- Joins a blower's outlet to the exhaust duct above it in a robot vacuum.
- Datum: the blower's flat top, on the outlet's axis.
- Both outlet and duct have a 22 mm round hole on that axis. The duct's flat underside is 2.0 above the blower.
- The flat round the blower's hole is 28 across; the duct's is about as wide.
- The blower hangs on rubber mounts and trembles at 300 Hz, and little of that should reach the duct.
- Pressure up to 2 kPa, air up to 45 °C with very fine dust.
- Duct and blower are parted only for repair.
- Quantity: 60,000 a year.

The joint has to seal at 2 kPa without tying the sprung blower to the duct. Soft closed-cell foam does both, cut from sheet as a flat ring and glued to the duct so that it comes away with it.

It is 3 thick in a 2 mm gap. The squeeze of 1 takes up tolerance and the blower's movement on its mounts.

The bore is 22, flush with both holes, so no edge stands in the air to collect dust. The ring is 2.9 wide and 27.8 across, which uses nearly all of the flat: a seal this narrow needs the full width. The area is 227 mm², so each 10 kPa in the foam pushes the blower down by only 2.3 N.

The part in CadQuery (millimetres):

```python
"""Outlet gasket."""

import cadquery as cq

OUTLET_D = 22
GASKET_T = 3

bore = OUTLET_D
width = 2.9

gasket = (
    cq.Workplane("XY")
    .circle(bore / 2 + width)
    .circle(bore / 2)
    .extrude(GASKET_T)
)

result = gasket
```
